The floor of a sliding keyboard drawer hangs between two slides, under a folding screen. With the drawer 38 mm out, measure from centre plane (x), rack face (y, rearward) and frame underside (z); stay above z=1.

Slides: x=±206.8, tops z=20, M3 at z=10, y=-16, 100, 172, 250, 302. The shut lid rests at z=23 outside x=±206; frame lips begin at ±213.5. A deck's underside is z=15, screwed from below at y=-28 (x=0, ±100, ±190), 45 (-160, -100, 15, 110), 198 (0, ±85), 265 (0, ±120).

A 344 x 128 keyboard is taped down at y=123.5. Circuit-board M3 points (x/y): -163/231, -15/231, 80 and 143/213.5 and 248.5. Rear housing: M3 on y=309, z=9, x=-192, 0, 170. Cable chain: x=-77, -87, y=317.3; M4 studs at x=-169, -112, y=328.8. An 8 mm lead hole faces forward at x=-146, z=9.

Hands press 100 N at y=-87; 3,000 yearly.

One sheet of 1 mm DC01 can be floor, slide mounting and lid rest. Its sides rise against the slides, then turn outward as ledges at z = 23. The ledges pass 2 mm over the slides and end at x = ±213, 0.5 mm inside the frame's lips.

The hands press some 50 mm ahead of the front wall, so that wall rises to z = 15 and props the deck from below. The rear wall does the same behind and takes the housing's three screws in clinch nuts. It is interrupted for a flat tab that carries the chain's end, a cable clip and the earth stud; relief slots keep the bends from tearing there.

Heads underneath would hang toward the next unit, so the floor's screw holes are countersunk. Two 12 mm holes under the keyboard let a blunt rod push a worn one off its tape. The blank is laser cut, folded, fitted with nuts and studs, and powder coated with the threads masked. A 10 mm land round the earth stud, at x = -169, is masked too: the lug's toothed washer needs bare metal.

The part in FreeCAD (millimetres):

```python
"""Pan."""

import math

import FreeCAD as App
import Part
from FreeCAD import Vector

X, Y, Z = Vector(1, 0, 0), Vector(0, 1, 0), Vector(0, 0, 1)
SIDES = (-1, 1)
T = 1.0
CLEAR = 3.4
SINK = 4.8
NUT_HOLE = 4.2
STUD_D = 4
CLIP_X = 11.5
FLOOR = 1  # the underside keeps clear of the unit below
CHANNEL_X = 219.5
DOCK_Y = 399
SLIDE_H = 20
SLIDE_W = 12.7
SLIDE_Z = SLIDE_H / 2
OUT = 38
DECK_SCREW_YS = (-16, 100, 172)
HINGE_SCREW_YS = (250, 302)
CHAIN_PITCH = 15
CHAIN_TURN = 45
CHAIN_LINKS, CHAIN_START = (22, 1, 1, 1, 16), (-155, DOCK_Y - 7.5)  # rear run, knee, front run
CHAIN_HOLES = (-12, -22)

CHAIN_END_X = CHAIN_START[0] + sum(n * CHAIN_PITCH * math.cos(math.radians(k * CHAIN_TURN)) for k, n in enumerate(CHAIN_LINKS))
CHAIN_END_Y = CHAIN_START[1] - sum(n * CHAIN_PITCH * math.sin(math.radians(k * CHAIN_TURN)) for k, n in enumerate(CHAIN_LINKS)) - OUT
TRAY_X, TRAY_Y0, TRAY_Y1 = CHANNEL_X - SLIDE_W, -34, 309
INNER_X = TRAY_X - T
DECK_Z, LEDGE_Z, LEDGE_X = 16, 23, 213
NOSE_Y = -38
LEAD_X, LEAD_Z, LEAD_HOLE = -146, 9, 8  # the USB lead passes through the front wall
KEYBOARD = (344, 128)
KEYBOARD_Y = 123.5
PORT_AT = (0, 231)
PORT_HOLES = [(-163, 0), (-15, 0), *((x, y) for x in (80, 143) for y in (-17.5, 17.5))]
HOUSING_Y1 = TRAY_Y1 + T
DUCT, LOOM_NOTCH = (-182, CHAIN_END_X + 10), (-180, -158)  # the pan's tab for the chain; the leads' way into the housing

CHAIN_SCREWS = [(CHAIN_END_X + x, CHAIN_END_Y) for x in CHAIN_HOLES]
DECK_POST_ROWS = {-28: (-190, -100, 0, 100, 190), 45: (-160, -100, 15, 110), 198: (-85, 0, 85), 265: (-120, 0, 120)}
PAN_SCREWS = [(x, y) for y, xs in DECK_POST_ROWS.items() for x in xs]
PORT_POSTS = [(PORT_AT[0] + x, PORT_AT[1] + y) for x, y in PORT_HOLES]
REAR_SCREW_XS = (-192, 0, 170)
EARTH_STUD = (sum(LOOM_NOTCH) / 2, CHAIN_END_Y + CLIP_X)
CLIP_STUD = (-112, CHAIN_END_Y + CLIP_X)


def block(xs, ys, zs):
    """A box between two values on each axis."""
    size = [abs(b - a) for a, b in (xs, ys, zs)]
    return Part.makeBox(*size, Vector(min(xs), min(ys), min(zs)))


def flange(start, end, out, up, height, t=T):
    """A square bend and its leg. Its outside corner runs from start to end; the sheet comes in along out and leaves along up."""
    start, end = Vector(*start), Vector(*end)
    c = math.sqrt(0.5)

    def at(u, v):
        return start + out * u + up * v

    edges = [
        Part.Arc(at(-2 * t, 0), at(-2 * t + 2 * t * c, 2 * t - 2 * t * c), at(0, 2 * t)).toShape(),
        Part.LineSegment(at(0, 2 * t), at(0, height)).toShape(),
        Part.LineSegment(at(0, height), at(-t, height)).toShape(),
        Part.LineSegment(at(-t, height), at(-t, 2 * t)).toShape(),
        Part.Arc(at(-t, 2 * t), at(-2 * t + t * c, 2 * t - t * c), at(-2 * t, t)).toShape(),
        Part.LineSegment(at(-2 * t, t), at(-2 * t, 0)).toShape(),
    ]
    return Part.Face(Part.Wire(edges)).extrude(end - start)


half, y1, zs = TRAY_X - 2 * T, TRAY_Y1 - 2 * T, (FLOOR, FLOOR + T)
pan = block((-half, half), (NOSE_Y + 2.5, y1), zs)
pan = pan.fuse(flange((2 - half, NOSE_Y + 0.5, FLOOR), (half - 2, NOSE_Y + 0.5, FLOOR), -Y, Z, DECK_Z - T - FLOOR))  # carries the palm rest
pan = pan.fuse(block((DUCT[0] + 2, DUCT[1] - 2), (y1, CHAIN_END_Y + CLIP_X + 8), zs))  # carries the chain's end, its clip and the earth stud
for x in (DUCT[0] + 1, DUCT[1] - 1):
    pan = pan.cut(block((x - 1, x + 1), (y1 - 1, y1), zs))  # bend reliefs
for x0, x1 in ((2.5 - half, DUCT[0]), (DUCT[1], half - 2.5)):
    pan = pan.fuse(flange((x0, TRAY_Y1, FLOOR), (x1, TRAY_Y1, FLOOR), Y, Z, DECK_Z - T - FLOOR))
for s in SIDES:
    pan = pan.fuse(flange((s * TRAY_X, TRAY_Y0, FLOOR), (s * TRAY_X, y1 - 0.5, FLOOR), X * s, Z, LEDGE_Z - 2 * T - FLOOR))
    pan = pan.fuse(flange((s * INNER_X, TRAY_Y0, LEDGE_Z), (s * INNER_X, y1 - 0.5, LEDGE_Z), Z, X * s, LEDGE_X - INNER_X))
pan = pan.removeSplitter()
corners = [
    e
    for e in pan.Edges
    if isinstance(e.Curve, Part.Line)
    and abs(e.Curve.Direction.z) > 0.999
    and (abs(e.CenterOfMass.x) > LEDGE_X - 0.1 or e.CenterOfMass.y > CHAIN_END_Y)
]
pan = pan.makeFillet(2, corners)

# front wall, side walls and rear wall
holes = [Part.makeCylinder(LEAD_HOLE / 2, 3.2, Vector(LEAD_X, NOSE_Y + 0.5, LEAD_Z), Y)]
holes += [Part.makeCylinder(CLEAR / 2, 2 * TRAY_X, Vector(-TRAY_X, y, SLIDE_Z), X) for y in DECK_SCREW_YS + HINGE_SCREW_YS]
holes += [Part.makeCylinder(NUT_HOLE / 2, 3.2, Vector(x, HOUSING_Y1, 9), -Y) for x in REAR_SCREW_XS]
pan = pan.cut(holes)

# floor
holes = [Part.makeCylinder(NUT_HOLE / 2, T, Vector(x, y, FLOOR)) for x, y in PORT_POSTS]
holes += [Part.makeCylinder(STUD_D / 2, T, Vector(x, y, FLOOR)) for x, y in (EARTH_STUD, CLIP_STUD)]
holes += [Part.makeCylinder(6, T, Vector(s * KEYBOARD[0] / 3, KEYBOARD_Y, FLOOR)) for s in SIDES]  # to push a worn keyboard off its tape
holes += [Part.makeCylinder(CLEAR / 2, 3, Vector(x, y, FLOOR)) for x, y in PAN_SCREWS + CHAIN_SCREWS]
pan = pan.cut(holes)
pan = pan.cut([Part.makeCone(SINK / 2, 0, SINK / 2, Vector(x, y, FLOOR)) for x, y in PAN_SCREWS + CHAIN_SCREWS])

result = pan.removeSplitter()
Part.show(result)
```
